- Outer wall of a potted pulse coil: a mould for the resin first, then a strut between two end plates.
- Datum: the lower end plate's top face, on the coil's axis. The upper plate's underside is at 90 mm.
- Each plate has a ring groove, 2 mm deep, from 151.8 to 162 mm diameter; its inner edge centres the sleeve.
- The coil's spacers reach out to 149.5 mm diameter.
- A 3 mm temperature probe enters radially at height 54.25.
- Four tie rods outside press the plates together with 13 kN in all.
- It surrounds a strong pulsed field, so it must not conduct. Windings at 1,000 V lie inside.
- The joints must hold liquid resin under vacuum.
- 40 a year.

A metal sleeve would be a shorted turn round the coil, so this is filament-wound glass-epoxy tube. The resin also bonds to it, and it stays on as the mould that we need not buy.

Stock tube of 160 mm outside and 150 mm bore just passes the spacers. It is sawn to 94 mm, 2 mm into each groove. The bore of wound tube is not accurate enough to centre on, so each end is bored to 152 mm for 2.5 mm. That leaves 0.1 mm a side on the groove's inner edge, and 0.5 mm of height so that the sleeve stands on the groove's floor.

The thinned end has 1,960 mm², so the clamping stress is 13,000 / 1,960 = 7 MPa. One 3.2 mm hole takes the probe. It lies below the resin's top, so a PTFE core plugs it during the pour and leaves the probe's pocket. Epoxy paste seals round the core and in both grooves before the pour, as the bare joints would leak.

CAD program (build123d, mm):

```python
"""Sleeve."""

from build123d import *

EDGE = 0.5  # the ends are bored this much deeper than the grooves
SEAT = 2  # depth of the groove in each end plate
SLEEVE_D = 160
SLEEVE_BORE = 150
SLEEVE_SEAT = 152
SLEEVE_H = 90
COIL_H = 17
COILS = 3
DISC_T = 1
TUBE_PLAY = 0.5  # between two discs
TUBE_D = 6
PROBE_HOLE = 3.2
LAYER = TUBE_D + TUBE_PLAY
TIER = LAYER + COIL_H + 2 * DISC_T
TUBE_LEVELS = [LAYER / 2 + i * TIER for i in range(COILS + 1)]
UP = (Align.CENTER, Align.CENTER, Align.MIN)
FLIP = Rot(180, 0, 0)
PROBE_PLACE = Location((SLEEVE_D / 2, 0, TUBE_LEVELS[2]), (0, 90, 0))


def boss(d, low, high, mode=Mode.ADD):
    with Locations((0, 0, low)):
        Cylinder(d / 2, high - low, align=UP, mode=mode)


def ring(bore, outside, height):
    with BuildPart() as part:
        Cylinder(outside / 2, height, align=UP)
        Hole(bore / 2)
    return part.part


with BuildPart() as part:
    add(Pos(Z=-SEAT) * ring(SLEEVE_BORE, SLEEVE_D, SLEEVE_H + 2 * SEAT))
    with Locations(Pos(), Pos(Z=SLEEVE_H) * FLIP):
        boss(SLEEVE_SEAT, -SEAT, EDGE, Mode.SUBTRACT)
    with Locations(PROBE_PLACE):
        Hole(PROBE_HOLE / 2, SLEEVE_D - SLEEVE_BORE)

result = part.part
```
